A toothed belt pulls the carriage of a 3D printer. One end of the belt comes forward through a slot in the carriage plate and goes back through a second slot beside it. Something must lock it there without screws, and let go again when the belt is replaced.

- Plate: 4 mm thick. The slots are 3 mm wide and 7 mm high, with centres 8 mm apart, which leaves a web of 5 mm.
- Belt: GT2, 2 mm pitch, 6 mm wide, 1.4 mm thick. Its smooth back lies on the web and its teeth face outward.
- Pull: up to 130 N.
- Nothing may stand out behind the plate, where the belt runs on.
- Three a year, used at room temperature.

The belt's teeth face away from the web, so the lock goes over the belt from the front, like a staple. Each slot is 3 mm wide and the belt takes 1.4 mm, so each leg is 1.6 mm thick and fills the rest. The belt then has no room to climb out of mesh. Nor can the teeth pass over a belt that is already tight: a loose loop is laid in the staple in front of the plate, teeth in teeth, and both go into the slots together.

Six teeth at 2 mm pitch engage it, two on each leg and two on the bridge. Even without friction round the web, each carries 130/6 = 22 N. On a root of 1 x 6.4 mm that is 3.4 MPa. The pull draws the staple tighter on to the plate.

It is 6.4 mm high, which leaves 0.3 mm above and below in the slot. The bridge is 2 mm thick with rounded corners. The legs are 5.4 mm long and at first end 0.7 mm short of the plate's back, since the belt is then still 0.7 mm off the front of the web. The pull closes that gap and brings the legs level with the back. Legs of 6.1 mm, level from the start, would be pushed up to 0.7 mm out behind the plate, where nothing may stand. The shorter length trims the end tooth on each leg to 0.8 mm, which raises its stress to 4.2 MPa.

It is printed solid in PETG, lying on its side in 0.1 mm layers. Each layer then holds the whole U and every tooth profile.

CAD program (build123d, mm):

```python
"""Belt wedge. The plate's front faces -y and its back lies at y = -11; the slots' centres are at x = 12 and 20, z = 0. A staple with six teeth, laid over the belt's end where it wraps the web; the slots keep its legs in mesh, and the belt's pull draws it tight."""

from build123d import *

PLAY = 0.3
WHEEL_SPACER = 8.5
B625 = (5, 16, 5, 8.5, 13)
BELT_T = 1.4
BELT_PITCH = 2
CARRIAGE_T = 4
BELT_SLOTS, BELT_SLOT_W, BELT_SLOT_H = (12, 20), 3, 7
TOOTH_W, TOOTH_H, GRIP_TEETH, GRIP_WALL = 1, 0.7, 6, 2
PLATE_BACK = B625[2] / 2 + WHEEL_SPACER
PLATE_FRONT = PLATE_BACK + CARRIAGE_T
UP = (0, 0, 1)
LEFT = (-1, 0, 0)
RIGHT = (1, 0, 0)
FRONT = (0, -1, 0)
REAR = (0, 1, 0)
HANGING = (Align.CENTER, Align.CENTER, Align.MAX)
SIDES = (-1, 1)


def seat(point, normal=UP, along=None):
    """A place whose z is the normal and whose x runs along."""
    return Location(Plane(origin=point, z_dir=normal, x_dir=along or (REAR if normal[0] else RIGHT)))


BELT_IN, BELT_OUT = BELT_SLOTS[0] + (BELT_SLOT_W - BELT_T) / 2, BELT_SLOTS[1] - (BELT_SLOT_W - BELT_T) / 2
BELT_FACE = -PLATE_FRONT - BELT_T
SEATING = -BELT_FACE - BELT_T / 2 - PLATE_FRONT  # the belt's gap to the web, which the pull closes
WEDGE_T = BELT_SLOT_W - BELT_T
GRIP_H = BELT_SLOT_H - 2 * PLAY
ALONG_LEG = [-PLATE_BACK - (k + 0.5) * BELT_PITCH for k in range(GRIP_TEETH)]


def teeth(places):
    """Teeth that stand in the belt's toothed face; each place lies on the belt's middle line, with its way to that face."""
    with BuildPart() as row:
        with Locations([seat((x, y, 0), way, UP) * Pos(0, 0, BELT_T / 2) for x, y, way in places]):
            Box(GRIP_H, TOOTH_W, TOOTH_H, align=HANGING)
    return row.solids()


def wedge_teeth():
    return teeth([*[(x, y, way) for x, way in ((BELT_IN, LEFT), (BELT_OUT, RIGHT)) for y in ALONG_LEG[:2]],
                  *[((BELT_IN + BELT_OUT + side * BELT_PITCH) / 2, BELT_FACE, FRONT) for side in SIDES]])


width, depth, row = BELT_OUT - BELT_IN + BELT_T, BELT_T / 2 - BELT_FACE - PLATE_BACK, wedge_teeth()
with BuildPart() as wedge:
    with BuildSketch() as outline:
        with Locations(((BELT_IN + BELT_OUT) / 2, -PLATE_BACK)):
            Rectangle(width + 2 * WEDGE_T, depth + GRIP_WALL, align=(Align.CENTER, Align.MAX))
            Rectangle(width, depth, align=(Align.CENTER, Align.MAX), mode=Mode.SUBTRACT)
        fillet(outline.vertices().group_by(Axis.Y)[0], GRIP_WALL)
    extrude(amount=GRIP_H / 2, both=True)
    add(row)
    with Locations(((BELT_IN + BELT_OUT) / 2, -PLATE_BACK)):
        Box(2 * width, 2 * SEATING, BELT_SLOT_H, mode=Mode.SUBTRACT)  # the legs come level with the plate's back once the pull has seated them

result = wedge.part
```
